To line up a training arm's hand with its payload, the operator watches a sighting mark through a camera that looks straight at a 100 mm disc. A part standing square on the disc's centre must show by its tip whether the view is tilted. The disc is 6 mm thick and painted dark grey, with a hole for one M6 × 16 screw from behind, and the camera's front is 485 mm before it when the payload is home; the part carries only its own weight and an occasional knock indoors, and one is needed a year.

Tilt shows as a shift of the tip against the disc, so length gives sensitivity. At 100 mm, one degree moves the tip by 1.7 mm, and 385 mm still remains to the camera. A diameter of 16 mm leaves a 40 mm band of disc visible all round, by which the eye can judge the centre.

The rod is cut from 6061-T6 bar, faced and chamfered 1 mm at both ends, then drilled and painted. The side is the disc's own dark grey, but the free end is white over the full 16 mm, chamfer included, because a grey tip would hardly stand out against the disc in the camera's picture. With the side grey, the white stays a round spot when the view is tilted, and doesn't run on down the rod. It goes on last, with the side masked. The model sets no colour, so whoever paints the rod must be told both. The face at the foot must be square, because it alone sets the rod upright on the disc.

One M6 thread, 13 mm deep, takes the 10 mm of screw that comes through the disc. A round rod looks the same however far it is turned, so a single central screw is enough and no dowel is needed.

CAD program (CadQuery, mm):

```python
"""Target rod."""

import cadquery as cq

THREAD_PITCH = {3: 0.5, 4: 0.7, 5: 0.8, 6: 1, 8: 1.25, 10: 1.5, 12: 1.75, 14: 1.5, 16: 2, 20: 2.5, 32: 1.5}  # M14 x 1.5 is the oil port to ISO 9974, M32 x 1.5 a gland's
TAP_DRILL = {3: 2.5, 4: 3.3, 5: 4.2, 6: 5, 8: 6.8, 10: 8.5, 12: 10.2, 14: 12.5, 16: 14, 20: 17.5, 32: 30.5}
TARGET_ROD = (16, 100)


def drill_body(steps):
    """What drills of (diameter, depth) take out above z = 0, from the largest on; the last leaves its point."""
    profile, top = [(0, 0)], 0
    for d, depth in steps:
        profile += [(d / 2, top), (d / 2, depth)]
        top = depth
    profile.append((0, top + 0.3 * steps[-1][0]))
    return cq.Workplane("XZ").polyline(profile).close().revolve(360, (0, 0), (0, 1))


def tap(m, depth):
    return drill_body([(m, depth), (TAP_DRILL[m], depth + 3 * THREAD_PITCH[m])])


def make_target_rod():
    """Dark grey, with its free end, at the top, white out to the rim."""
    d, length = TARGET_ROD
    peg = cq.Workplane("XY").circle(d / 2).extrude(length).edges("%CIRCLE").chamfer(1)
    return peg.cut(tap(6, 13))


result = make_target_rod()
```
